This panel closes the back of a laboratory machine's cabinet, 2400 long and from 125 to 1178 above the floor, and comes off whole so that the gearbox can go in. Measured from the cabinet's left end, seen from the front, and from the floor, it lies on 40 mm tubes: a sill centred at 145, a top rail at 1158, and posts at 22, 977, 1686 and 2378. It carries three doors of about 10 kg, centred at 380, 1331 and 2032 and 652 up; each has a gasket 10 wide on a rectangle of 632 × 956, hinges 338 to the right and 340 above and below its centre, and latch cams reaching 320 to the left. Behind the first door's hinges, at 718, an upright 40 mm tube from 167 to 1136 above the floor is welded to the panel and comes off with it. Water pipes 24 across pass out at 785, at heights of 755 and 805. Twelve are built a year.

Three large doorways leave little of this sheet, so their size comes first. The gaskets' inner edges measure 622 × 946. Openings of 620 × 944 let each gasket land 1 mm outside the edge, and the latch cams catch 320 − 310 = 10 mm behind it. Between the second and third doorways, 2032 − 1331 − 620 = 81 remain.

I cut it by laser from one 2 mm sheet of 304, with no joints to seal, and brush it. Without the doors and the welded tube it weighs about 12 kg.

Sixteen of the 6.6 mm screw holes follow sill and top rail. Sixteen more lie on the posts, 60 above and below the hinges' heights, to hold the sheet where the second and third doors pull; the first has no post behind its hinges and needs a stiffener, the tube welded on at 718. An open door pulls on its upper hinge with 10 × 9.81 × 338 / 680 = 49 N.

The pipe holes are 26 across, so the panel draws off over the pipes.

The part in CadQuery (millimetres):

```python
"""Rear panel."""

import cadquery as cq

LENGTH = 2400
TOP = 1180
SKIRT = 125
BULKHEAD_X = 955
SKIN = 2
TUBE = 40
HALF = TUBE / 2
BASE_Z = SKIRT + HALF
TOP_RAIL_Z = TOP - SKIN - HALF
POST_X = (SKIN + HALF, BULKHEAD_X + SKIN + HALF, 1686, LENGTH - SKIN - HALF)
DOOR_X, DOOR_Z, OPENING_W, OPENING_H = (380, 1331, 2032), 652, 620, 944
OPENING_R = 3
HINGE_Y = (-340, 340)
REAR_SCREW_X, REAR_SCREW_PITCH, REAR_SCREW_Z = 60, 330, (BASE_Z - 4, TOP_RAIL_Z + 4)
REAR_SCREWS = [(x, z) for x in range(REAR_SCREW_X, LENGTH, REAR_SCREW_PITCH) for z in REAR_SCREW_Z]
POST_SCREW_Z = [DOOR_Z + y + side for y in HINGE_Y for side in (-60, 60)]  # on every post, 60 above and below the hinges' heights
POST_SCREWS = [(x, z) for x in POST_X for z in POST_SCREW_Z]
PIPE_D = 24
SUPPLY_Z = 755
RETURN_Z = 805
PIPE_X = 785
CLEAR = {3: 3.4, 4: 4.5, 5: 5.5, 6: 6.6, 8: 9, 10: 11, 12: 13.5}

openings = (
    cq.Workplane("XZ")
    .pushPoints([(x, DOOR_Z) for x in DOOR_X])
    .rect(OPENING_W, OPENING_H)
    .extrude(SKIN)
    .edges("|Y")
    .fillet(OPENING_R)
)

result = (
    cq.Workplane("XZ")
    .moveTo(LENGTH / 2, (SKIRT + TOP - SKIN) / 2)
    .rect(LENGTH, TOP - SKIN - SKIRT)
    .extrude(SKIN)
    .cut(openings)
    .pushPoints(REAR_SCREWS + POST_SCREWS)
    .circle(CLEAR[6] / 2)
    .cutBlind(SKIN)
    .pushPoints([(PIPE_X, SUPPLY_Z), (PIPE_X, RETURN_Z)])
    .circle((PIPE_D + 2) / 2)
    .cutBlind(SKIN)
)
```
